A formed plastic shell has no screw points of its own. This part is bonded inside it and screwed to the frame.

Datum: the screw's axis on the frame's upright lug, 30 mm wide; up is along the robot's height.
- The lug's face lies 224 mm from the robot's axis and has an M4 thread.
- The shell's inside is a cylinder of 232 mm radius about the same axis. Its lower edge lies about 48 to 51 mm above the screw.
- Below that edge a separate skirt continues the surface. Its upper rim should find a backing there, without being bonded.
- The shell's height scatters by 1 mm either way and must be set at assembly.
- Load: 45 N outward at the bond, when someone pushes the robot.
- 1,200 a year.

The bond sits about 65 mm above the screw, so the part is a small cantilever. A plate 30 × 3 mm sees 45 × 61 / (30 × 3² / 6) = 61 MPa just above the screw's head. Plain ABS would be at its limit there. PBT with 30% glass holds roughly twice as much, and at 1,200 a year a small mould is justified. It is gated at the bonded end, so the fibres run unbroken along the neck.

A pad 27 × 46 mm rises from the plate to 7.85 mm, curved to the shell, with 0.15 mm left for adhesive. It starts 33 mm above the screw, so its lower part backs the skirt's rim. It is hollow from behind with 2.5 mm walls, which avoids sink marks. The screw hole is a slot with 2 mm of upright play.

The part in FreeCAD (millimetres):

```python
"""Shell tab. Bonded into a shell's waist and screwed to a lug of the base deck; its pad also backs the skirt's edge.

The origin is the screw's axis at the lug's face; +y is up and +z points outward."""

import math

import FreeCAD as App
import Part
from FreeCAD import Vector

WALL = 3  # formed and moulded covers
GLUE = 0.15  # bond line
DRAFT = 2
WAIST_R = 235
FLOAT = 2  # length added to the screw slots of tabs and blocks, by which the seams are set
LUG_R = 224
CLEAR = {3: 3.4, 4: 4.5, 5: 5.5, 6: 6.6}  # ISO 273 medium

Z = Vector(0, 0, 1)


def closed_wire(arcs):
    """Join the arcs, in order, with straight lines."""
    edges = []
    for arc, following in zip(arcs, arcs[1:] + arcs[:1]):
        edges.append(arc.toShape())
        edges.append(Part.LineSegment(arc.EndPoint, following.StartPoint).toShape())
    return Part.Wire(edges)


def rounded_rectangle(width, length, radius, centre):
    x, y = width / 2 - radius, length / 2 - radius
    corners = [(x, y), (-x, y), (-x, -y), (x, -y)]
    return closed_wire([
        Part.ArcOfCircle(Part.Circle(centre + Vector(cx, cy, 0), Z, radius), i * math.pi / 2, (i + 1) * math.pi / 2)
        for i, (cx, cy) in enumerate(corners)
    ])


def tower_core(radius):
    return Part.makeCylinder(radius, 500, Vector(0, -250, -LUG_R), Vector(0, 1, 0))


def screw_slot():
    radius = CLEAR[4] / 2
    return Part.Face(closed_wire([
        Part.ArcOfCircle(Part.Circle(Vector(0, FLOAT / 2, 0), Z, radius), 0, math.pi),
        Part.ArcOfCircle(Part.Circle(Vector(0, -FLOAT / 2, 0), Z, radius), math.pi, 2 * math.pi),
    ]))


def pad(inset, height=10):
    width, length, radius = 27 - 2 * inset, 46 - 2 * inset, 4 - inset
    draw_in = height * math.tan(math.radians(DRAFT))
    bottom = rounded_rectangle(width, length, radius, Vector(0, 56, 0))
    top = rounded_rectangle(width - 2 * draw_in, length - 2 * draw_in, radius - draw_in, Vector(0, 56, height))
    block = Part.makeLoft([bottom, top], True, True)
    return block.common(tower_core(WAIST_R - WALL - GLUE - inset))


tab = Part.Face(rounded_rectangle(30, 90, 4, Vector(0, 36, 0))).extrude(Vector(0, 0, WALL))
tab = tab.fuse(pad(0)).removeSplitter()
tab = tab.cut(pad(2.5))
tab = tab.cut(screw_slot().extrude(Vector(0, 0, WALL)))

result = tab.removeSplitter()
Part.show(result)
```
